A closed motor sheds about 180 W through its shell, and this fan must blow air over it in either direction of rotation, at up to 1,800 rpm. Reckon on 15 litres a second for a 10 K air rise.

Take the shaft's shoulder as zero, counting away from the motor. The seat is 15 mm in diameter, with a flat 6 mm from the axis along its length. A circlip's near face stands at 20.2 mm. Bolt heads come within 2.5 mm behind the shoulder, from 69.6 mm radius outward. The cover's inside lies at 88.5 mm radius, 86.5 mm underneath, and its end wall at 29.5 mm, with air slots between 22 and 66 mm radius.

Ambient air is 40 °C, dusty and sometimes wet. 20,000 a year.

Either rotation rules out curved blades, so nine straight radial ones stand on a back disc of 144 mm diameter. Whether they move the full 15 l/s is to be tested.

Spinning stresses it little: at 13.6 m/s rim speed, ρv² is about 0.2 MPa. The press on the shaft governs: 0.08 mm on 15 mm is 0.5% strain, or about 30 MPa round the bore at a modulus of 6 GPa. Glass-filled polypropylene bears some 80 MPa, and about half that at the weld line beside the core pins, so it holds; the press then eases as the plastic creeps, and the flat and circlip keep the fan in place. It also stands damp and moulds in one shot. The disc is 2.4 mm thick, and the blades are 2 mm at the root with 1° of draft. Their inner front corners are cut back in a cone, to open an eye toward the air slots.

The hub is 20 mm long, which leaves 0.2 mm of play to the circlip. Its bore is 14.92 mm, a light press on the shaft, and a matching flat drives it. The bore's middle 12 mm is straight and both ends open slightly, so two core pins can meet halfway and withdraw. A 0.5 mm chamfer leads it on.

The model, in FreeCAD:

```python
"""Fan. Straight blades on a back disc, for either rotation; z runs from the disc toward the grille."""

import math

import FreeCAD as App
import Part
from FreeCAD import Vector

BLEND = 0.5
CHAMFER = 0.5
FAN_R = 72
FAN_HIGH = 20
FAN_WALL = 2.4
BLADES = 9
FAN_SEAT = 15
FAN_FLAT = 6
FAN_FIT = 0.08
FAN_LAND = 12


def seat(z, grow=0):
    r = (FAN_SEAT - FAN_FIT) / 2 + grow
    x = FAN_FLAT + grow
    y = math.sqrt(r**2 - x**2)
    arc = Part.Arc(Vector(x, y, z), Vector(-r, 0, z), Vector(x, -y, z))
    flat = Part.LineSegment(Vector(x, -y, z), Vector(x, y, z))
    return Part.Wire([arc.toShape(), flat.toShape()])


hub = FAN_SEAT / 2 + FAN_WALL + 0.6
fan = Part.makeCone(FAN_R, FAN_R - FAN_WALL * math.tan(math.radians(2)), FAN_WALL)

draft = (FAN_HIGH - FAN_WALL) * math.tan(math.radians(1))
# the wedge narrows along y, so it is stood up onto z
blade = Part.makeWedge(
    hub - 1, FAN_WALL, -1, -1 + draft, hub - 1 + draft,
    FAN_R - 1, FAN_HIGH, 1, 1 - draft, FAN_R - 1 - draft,
).rotated(Vector(0, 0, 0), Vector(1, 0, 0), 90)
blades = [
    blade.rotated(Vector(0, 0, 0), Vector(0, 0, 1), (180 + 360 * i) / BLADES)
    for i in range(BLADES)
]
fan = fan.multiFuse(blades).removeSplitter()
roots = [
    e for e in fan.Edges
    if abs(e.CenterOfMass.z - FAN_WALL) < 0.01 and e.Length < FAN_R
]
fan = fan.makeFillet(FAN_WALL / 4, roots)

fan = fan.cut(Part.makeCone(24, 44, FAN_HIGH / 2, Vector(0, 0, FAN_HIGH / 2)))  # the eye
fan = fan.fuse(Part.makeCone(hub, hub - 0.4, FAN_HIGH)).removeSplitter()
# where the disc and the blades meet the hub
joints = [
    e for e in fan.Edges
    if 1 < e.CenterOfMass.z < FAN_HIGH / 2 + 0.1
    and all(math.hypot(v.X, v.Y) < hub for v in e.Vertexes)
]
fan = fan.makeFillet(BLEND, joints)

low, high = (FAN_HIGH - FAN_LAND) / 2, (FAN_HIGH + FAN_LAND) / 2
land = Part.Face(seat(low)).extrude(Vector(0, 0, FAN_LAND))
fan = fan.cut(land)
grow = FAN_HIGH / 2 * math.tan(math.radians(0.6))
for z, end in ((low, low - FAN_HIGH / 2), (high, high + FAN_HIGH / 2)):
    fan = fan.cut(Part.makeLoft([seat(z), seat(end, grow)], True, True))  # both ends open, flat and all, so the flat drives over the straight middle
fan = fan.removeSplitter()
mouth = [e for e in fan.Edges if abs(e.CenterOfMass.z) < 0.01 and e.Length < FAN_R]
fan = fan.makeChamfer(CHAMFER, mouth)  # lead-in

result = fan
Part.show(result)
```
